- Two of these carry a lift-off steel cover on its box, one each side; 40,000 a year.
- Datum: outer face of the cover's side flange, on the pin's axis.
- Flange 1.5 mm thick with a 5 mm hole; then a gap of 0.8; then the box's side, 1.5 thick.
- The pin must cross the box's side, where it rests on a ledge 2.6 below its axis and later slides down a ramp.
- The cover weighs 1.8 kg, so each pin carries 9 N, and knocks when it is hung carelessly.
- It also earths the cover to the box, outdoors in damp air.
- It must never come loose from the cover.

Nine newtons is nothing for a 5 mm shank; what matters is that the pin stays put and reaches far enough. It is cold headed from C10C wire, which is soft enough to be staked afterwards, and zinc plated so that it keeps contact with the bare ledge.

The shank is 7 mm long: 1.5 through the flange, 0.8 of gap, 1.5 through the box's side, and 3.2 to spare, so a cover pushed to one side cannot drop off its ledge. The 10 mm head, twice the wire, bears on the outside of the flange.

Behind the flange the shank is staked up into a bead 6.5 across. It is only 0.5 high because it must pass the box's side, and 0.3 mm remains. The tip is rounded by 0.5 to enter the flange's hole.

The part in CadQuery (millimetres):

```python
"""Cover pin."""

import cadquery as cq

T = 1.52
PIN_D = 5
PIN_L = 7
PIN_HEAD = 10
PIN_HEAD_H = 3
BEAD_D, BEAD_H = 6.5, 0.5  # staked up behind the cover's flange

staked = True

length = PIN_L if staked else PIN_L + BEAD_H * (BEAD_D**2 / PIN_D**2 - 1)

outline = (
    cq.Sketch()
    .polygon([
        (0, -length),
        (PIN_D / 2, -length),
        (PIN_D / 2, 0),
        (PIN_HEAD / 2, 0),
        (PIN_HEAD / 2 - 0.8, PIN_HEAD_H),
        (0, PIN_HEAD_H),
        (0, -length),
    ])
    .vertices(">(1,-1,0)")
    .fillet(0.5)
    .reset()
    .vertices(">(1,1,0)")
    .fillet(3.4)
    .reset()
)

pin = cq.Workplane("XZ").placeSketch(outline).revolve(360, (0, 0, 0), (0, 1, 0))
if staked:
    bead = cq.Workplane("XY", origin=(0, 0, -T)).circle(BEAD_D / 2).extrude(-BEAD_H)
    pin = pin.union(bead)

result = pin
```
